We need the left rear quarter of a robot's round body, painted yellow, two a year. Datum: body axis, floor at z = 0, front at -y; angles run from the right-hand side towards the rear.

It continues a lid rim of 172 mm radius that ends at z = 89.7. Inside lies a deck of 168.75 radius, its top at z = 93.04, with M3 threads at radius 156, at 105 and 165 degrees, reached from above. The front cover ends at y = -46, and the right-hand cover at x = 0.3. A shelf hangs over it at z = 197.

Three things need the wall. A loudspeaker stands behind it at 122 degrees, z 93 to 149. A snap-in switch with a 31 x 25 rim, cut-out 28.5 x 22, goes at 152 degrees, z = 154. Below it, at z = 122, comes a charging socket with a 12 mm threaded neck. People will bump it and press the switch.

At two a year a curved shell with feet, grille and seats is a job for sintered PA12, sanded and painted. The wall is 2.5 thick on a 172 outer radius, flush with the rim below. It rises from z = 90 to 180, where an 8 mm inward flange stiffens the free edge. Gaps of 0.5 to the front cover and 0.6 to the right-hand one leave room for printing error and paint.

Two feet, 3 thick and 14 wide, lie on the deck under M3 screws. The loudspeaker gets 36 holes of 4 mm, in a square centred on z = 127.

A rocker switch and a panel nut both need flat ground, and the wall is round. So the switch gets a flat 37 x 29 pad, 2.5 thick so that its snaps hold as on sheet, and the material behind it is cleared. The socket gets a flat disc, 20 across and 3 thick, with a 12.3 hole.

The part in CadQuery (millimetres):

```python
"""Left rear cover."""

import math
import cadquery as cq

WALL = 2.5  # printed shells
THICK = 3.04
PLAY = 0.3  # between printed pieces that move or nest
CLEAR = {2: 2.4, 2.2: 2.5, 2.5: 2.9, 2.9: 3.3, 3: 3.4, 4: 4.5}  # clearance holes
BASE_H = 90
COVER_R = 172  # lid and covers stand back, so that the bumper meets a wall first
SEAM = 0.5
ARM_ROCKER = dict(cut=(28.5, 22), rim=(31, 25), deep=17, tab=9, apart=10)
DECK_TOP = BASE_H + THICK
SPEAKER_ANGLE = 122
DOME_Y = -46
REAR_TOP, REAR_FLANGE = 180, 8
FOOT_T = 3  # the covers' feet
REAR_FOOT_R, REAR_FOOT_ANGLES = 156, (15, 75)
GRILLE_Z = 127
ARM_SWITCH_ANGLE, ARM_SWITCH_Z, ARM_SOCKET_Z = 152, 154, 122
DC_NECK = 12
UP = (0, 0, 1)


def polar(r, angle):
    return r * math.cos(math.radians(angle)), r * math.sin(math.radians(angle))


def block(x, y, z):
    """A box between three pairs of coordinates."""
    size = [b - a for a, b in (x, y, z)]
    return cq.Workplane().box(*size, centered=False).translate((x[0], y[0], z[0]))


def facing_out(r, angle, z):
    """An upright workplane that looks away from the z axis, with y up."""
    return cq.Workplane(cq.Plane(origin=(*polar(r, angle), z), xDir=(*polar(1, angle + 90), 0), normal=(*polar(1, angle), 0)))


inside = COVER_R - WALL
bend = 5  # outer radius of the top edge

cover = (
    cq.Workplane("XZ")
    .moveTo(inside, BASE_H)
    .lineTo(COVER_R, BASE_H)
    .lineTo(COVER_R, REAR_TOP - bend)
    .tangentArcPoint((COVER_R - bend, REAR_TOP), relative=False)
    .lineTo(COVER_R - REAR_FLANGE, REAR_TOP)
    .lineTo(COVER_R - REAR_FLANGE, REAR_TOP - WALL)
    .lineTo(COVER_R - bend, REAR_TOP - WALL)
    .tangentArcPoint((inside, REAR_TOP - bend), relative=False)
    .close()
    .revolve(360, (0, 0), (0, 1))
    .intersect(block((-COVER_R, -PLAY), (DOME_Y + SEAM, COVER_R), (BASE_H, REAR_TOP)))
)

foot_start, foot_end = REAR_FOOT_R - 6, inside + 1
foot = (
    cq.Workplane("XY", origin=(0, 0, DECK_TOP))
    .moveTo((foot_start + foot_end) / 2, 0)
    .rect(foot_end - foot_start, 14)
    .moveTo(REAR_FOOT_R, 0)
    .circle(CLEAR[3] / 2)
    .extrude(FOOT_T)
)
for angle in REAR_FOOT_ANGLES:
    cover = cover.union(foot.rotate((0, 0, 0), UP, 180 - angle))

# speaker grille
cover = cover.cut(facing_out(COVER_R - 10, SPEAKER_ANGLE, GRILLE_Z).rarray(7, 7, 6, 6).circle(2).extrude(12))

# flat seat and cut-out for the arm's switch
switch = facing_out(COVER_R, ARM_SWITCH_ANGLE, ARM_SWITCH_Z)
rim_x, rim_y = ARM_ROCKER["rim"]
cover = (
    cover.union(switch.rect(rim_x + 6, rim_y + 4).extrude(-WALL))
    .cut(switch.workplane(offset=-WALL).rect(rim_x, rim_y).extrude(-WALL, combine=False))
    .cut(switch.rect(*ARM_ROCKER["cut"]).extrude(-WALL, combine=False))
)

# flat seat and hole for the arm pack's charging socket
cover = cover.union(facing_out(COVER_R, ARM_SWITCH_ANGLE, ARM_SOCKET_Z).circle(10).extrude(-(WALL + 0.5)))
cover = cover.cut(facing_out(COVER_R, ARM_SWITCH_ANGLE, ARM_SOCKET_Z).circle((DC_NECK + PLAY) / 2).extrude(-2 * WALL))

result = cover
```
